After a spring-driven circuit breaker closes, its charging shaft overshoots and swings back. A sprag freewheel then locks the shaft to a ring, which slips in a friction collar until the springs are nearly slack. Design that ring.

- Shaft: hardened, 19.99 mm, turning freely forward inside the ring.
- Freewheel: sprag insert for a 20 mm shaft and a 28 mm outer track, 6.3 long.
- Collar: cast iron, bore 36, 9 wide; it slips at 22 N m, through about 70° after each closing.
- Along the shaft, from the end face of a bearing boss: the collar spans 0.5 to 9.5. A thrust washer, 20 x 32, bears on the ring at 9.5.
- Life: 10,000 closings, greased, indoors.
- Quantity: 1,200 a year.

The ring is a sprag track inside and a brake drum outside, and both need a hard, round surface. It is turned from 100Cr6, hardened through, and ground on drum, track and bore.

It is 36 across and 9 wide to fill the collar. At 22 N m the drum drags with 22 / 0.018 = 1,220 N. A recess of 28, 7 deep, takes the sprags and leaves a wall of 4 mm behind them. The insert is 6.3 long, so 0.7 is left: 0.5 for the rounded corner at the bottom, which spares the hardened ring a sharp notch, and 0.2 so that the insert stays below the face.

The 2 mm floor is bored 20.03 and runs on the shaft with 0.04 of play. That keeps track and shaft concentric, so the sprags share the load. The open face is still a ring from 28 outward, on which the 32 mm thrust washer can bear.

The part in build123d (millimetres):

```python
"""Freewheel race. After closing the cranks on the charging shaft fly on 90 degrees past the bottom. The freewheel then locks, and they drag the race back through its brake until the springs are nearly slack.

z = 0 is the closed face, 0.5 from the bearing boss; the recess opens upward, to the thrust washer.
"""

from build123d import *

EASE = 0.03  # goes on to the bore, which runs on the hardened shaft
EDGE = 0.4  # chamfer on the drum's two ends
CAMSHAFT_D = 20
FREEWHEEL_D = 28
FREEWHEEL_SEAT = 7
RACE_T = 9
RACE_CORNER = 0.5
RACE_D = 36


def lathed(*profile, bore=0, lead=0, rounds=()):
    """A round piece from its outside (radius, z), rising; lead chamfers the bore, and rounds lists (corner's number, radius)."""
    with BuildPart() as piece:
        with BuildSketch(Plane.XZ) as section:
            Polygon((bore / 2, profile[0][1]), *profile, (bore / 2, profile[-1][1]), align=None)
            if lead:
                chamfer(section.vertices().group_by(Axis.X)[0], lead)
            for k, radius in rounds:
                fillet(section.vertices().sort_by_distance(profile[k])[0], radius)
        revolve(axis=Axis.Z)
    return piece.part


r = RACE_D / 2
with BuildPart() as race:
    add(lathed((r - EDGE, 0), (r, EDGE), (r, RACE_T - EDGE), (r - EDGE, RACE_T)))
    with Locations((0, 0, RACE_T)):
        CounterBoreHole((CAMSHAFT_D + EASE) / 2, FREEWHEEL_D / 2, FREEWHEEL_SEAT)
    fillet(race.edges().filter_by(GeomType.CIRCLE).group_by(Axis.Z)[2].sort_by(SortBy.RADIUS)[-1], RACE_CORNER)

result = race.part
```
